Under the sample compartment of our benchtop spectrophotometer, the base pan's sloping front is in view. We want a trim block to cover it there, over at least the compartment's 89 mm width.

Measure from the midpoint between two M4 threads in the pan's flat underside, which lie 30 mm to its left and right.

- The pan's front wall starts 19 mm ahead and leans forward 15 degrees as it rises.
- The cover's lower edge is 20 mm up, its face 38 mm ahead.
- A drain hose, 11 mm across, comes down 23.5 mm behind.
- The nearest foot, 24 mm across, is centred 64 mm left and 15 mm behind.
- The bench is 12 mm below.

Nothing rests on the block. It is wiped with 70% ethanol, and spilled samples drain onto the bench behind it. We build 1,000 instruments a year, with one block each.

The block only has to hide the pan's front and stay clear of foot, hose and bench. A thin shell is enough, and I mould it in ABS; its resistance to the ethanol wipe is still to be tested.

Front wall and floor are about 2.5 mm thick, so they cool evenly. The block is 99 mm wide at the bottom, and its outside leans 3 degrees so that it leaves the mould. Its top edge stops 0.5 mm below the cover and about 7 mm behind the cover's face.

The floor runs back under the pan and takes both screws in 4.8 mm holes. It ends 10 mm behind them, which leaves 8 mm to the drain hose. Under the floor, a 3.1 mm screw head still has 12 - 2.5 - 3.1 = 6.4 mm to the bench.

The side cheeks follow the pan's slope with a gap of 0.8 mm, so the block seats on the flat floor and not on the wall. The top edge runs straight through. Nothing needs a notch there, and one 10 mm deep would leave the upper half of the pan's front in view.

The model, in FreeCAD:

```python
"""Front block.

The midpoint between the pan's two threads lies at (-69, -122, 12); z = 0 is the bench, and the front looks towards -y.
"""

from math import radians, sqrt, tan

import FreeCAD as App
import Part
from FreeCAD import Vector


def slope(angle):
    return tan(radians(angle))


WIDTH = 360
PAN = (322, 282)
PAN_Z = 12
PAN_DRAFT = 15
BLOCK_X, BLOCK_W, BLOCK_Y, BLOCK_TOP, BLOCK_T = -69, 99, -152, 31.5, 2.5
BLOCK_SCREWS = [(BLOCK_X + x, -122) for x in (-30, 30)]


def rounded_rectangle(x0, y0, x1, y1, r, z):
    m = r * (1 - sqrt(0.5))

    def line(a, b):
        return Part.LineSegment(Vector(*a, z), Vector(*b, z)).toShape()

    def arc(a, b, c):
        return Part.Arc(Vector(*a, z), Vector(*b, z), Vector(*c, z)).toShape()

    return Part.Wire([
        line((x0 + r, y0), (x1 - r, y0)),
        arc((x1 - r, y0), (x1 - m, y0 + m), (x1, y0 + r)),
        line((x1, y0 + r), (x1, y1 - r)),
        arc((x1, y1 - r), (x1 - m, y1 - m), (x1 - r, y1)),
        line((x1 - r, y1), (x0 + r, y1)),
        arc((x0 + r, y1), (x0 + m, y1 - m), (x0, y1 - r)),
        line((x0, y1 - r), (x0, y0 + r)),
        arc((x0, y0 + r), (x0 + m, y0 + m), (x0 + r, y0)),
    ])


def block_body(inset):
    low = PAN_Z - BLOCK_T + inset
    wires = []
    for z in (low, BLOCK_TOP):
        grow = (z - low) * slope(3)
        half = BLOCK_W / 2 - inset + grow
        front = BLOCK_Y + inset
        wires.append(rounded_rectangle(BLOCK_X - half, front - grow, BLOCK_X + half, front + 50 + grow,
                                       5 - inset + grow, z))
    body = Part.makeLoft(wires, True, True)
    return body.makeFillet(4 - inset, [e for e in body.Edges if e.CenterOfMass.z < low + 0.01])


top, back = BLOCK_TOP, BLOCK_SCREWS[0][1] + 10
block = block_body(0).cut(block_body(BLOCK_T))

# the cheeks follow the pan, the floor runs on under it
cheek = -PAN[1] / 2 - 0.8
points = [(cheek, PAN_Z), (back, PAN_Z), (back, 0), (0, 0), (0, top),
          (cheek - (top - PAN_Z) * slope(PAN_DRAFT), top)]
profile = Part.makePolygon([Vector(-WIDTH, y, z) for y, z in points + points[:1]])
block = block.cut(Part.Face(profile).extrude(Vector(2 * WIDTH, 0, 0)))

for x, y in BLOCK_SCREWS:
    block = block.cut(Part.makeCylinder(2.4, PAN_Z, Vector(x, y, 0)))

result = block.removeSplitter()
Part.show(result)
```
